The robot's switches and charging socket go in its tail, and it backs up to walls. No switch or socket may stand out beyond the sheet.

From the middle of the opening, across and up: the tail is 2 mm sheet with an opening of 196 × 60 mm, corners 8 mm, and four 4.5 mm holes at (±108, ±22). Your part sits behind the sheet. It carries a battery isolator with M40 barrel, 52 mm bezel and a knob 20 mm proud of its seat, and three units with M22 barrels and bezels up to 30 mm: charging socket, reset button and brake release button. All are clamped by nuts from behind, with barrels 36 mm long. There is 100 mm of room behind.

Hands and plugs press with up to 50 N. Some rain reaches it. Make 20 a year, in body colour.

The knob is the tallest item, so the units sit on the floor of a well 23 mm deep. With the sheet's 2 mm, the knob ends 5 mm below the surface.

Well, rim and screw bosses in one piece would mean several welded parts in sheet metal, or a mould. Sintered PA12 gives them together without a tool, which suits 20 a year, and it takes paint. Walls are 3 mm throughout.

The well has the opening's size and corners, so the two edges run flush. A 236 × 74 mm rim bears on the back of the sheet. Four 12 mm bosses, 12 mm deep, hold M4 inserts, because threads cut in nylon wear.

The isolator's 40.5 mm hole lies 62 mm to one side. The 22.3 mm holes follow at 10, −30 and −70 mm, which leaves at least 10 mm between neighbouring bezels for fingers.

The model, in build123d:

```python
"""Tail panel."""

from build123d import *

CUT = Mode.SUBTRACT
MIDDLE = [(0, 0)]
CORNERS = [(1, 1), (-1, 1), (-1, -1), (1, -1)]
INSERT_LENGTH = {3: 6, 4: 8, 5: 10}


def four(x, y, centre=(0, 0)):
    """The corners of a rectangle, from its half sizes."""
    return [(centre[0] + sx * x, centre[1] + sy * y) for sx, sy in CORNERS]


PANEL_HOLE = 22.3  # IEC 60947-5-1
TAIL_WELL = (196, 60, 23)
TAIL_PANEL_HOLES = four(108, 22)
ISOLATOR_Y, CHARGE_Y, RESET_Y, RELEASE_Y = 62, 10, -30, -70
PRINT_WALL = 3


def rod(d, z0, z1, at=MIDDLE, plane=Plane.XY, mode=Mode.ADD):
    with BuildSketch(plane.offset(z0)) as section:
        with Locations(*at):
            Circle(d / 2)
    extrude(section.sketch, z1 - z0, dir=plane.z_dir, mode=mode)


def holes(d, z0, z1, at=MIDDLE, plane=Plane.XY):
    rod(d, z0, z1, at, plane, CUT)


def block(length, width, z0, z1, at=MIDDLE, r=0, plane=Plane.XY, mode=Mode.ADD):
    with BuildSketch(plane.offset(z0)) as section:
        with Locations(*at):
            RectangleRounded(length, width, r) if r else Rectangle(length, width)
    extrude(section.sketch, z1 - z0, dir=plane.z_dir, mode=mode)


def pocket(length, width, z0, z1, at=MIDDLE, r=0, plane=Plane.XY):
    block(length, width, z0, z1, at, r, plane, CUT)


def top(z):
    return Plane.XY.offset(z)


def insert_holes(d, plane, at):
    holes(d + 1, -INSERT_LENGTH[d] - 2, 0, at, plane)


length, height, depth = TAIL_WELL
back = -depth - PRINT_WALL
with BuildPart() as panel:
    block(length + 40, height + 14, -PRINT_WALL, 0, r=10)
    block(length + 2 * PRINT_WALL, height + 2 * PRINT_WALL, back, 0, r=8 + PRINT_WALL)
    rod(12, -12, 0, TAIL_PANEL_HOLES)
    pocket(length, height, -depth, 0, r=8)
    holes(PANEL_HOLE, back, 0, [(y, 0) for y in (CHARGE_Y, RESET_Y, RELEASE_Y)])
    holes(40.5, back, 0, [(ISOLATOR_Y, 0)])
    insert_holes(4, top(0), TAIL_PANEL_HOLES)

result = panel.part
```
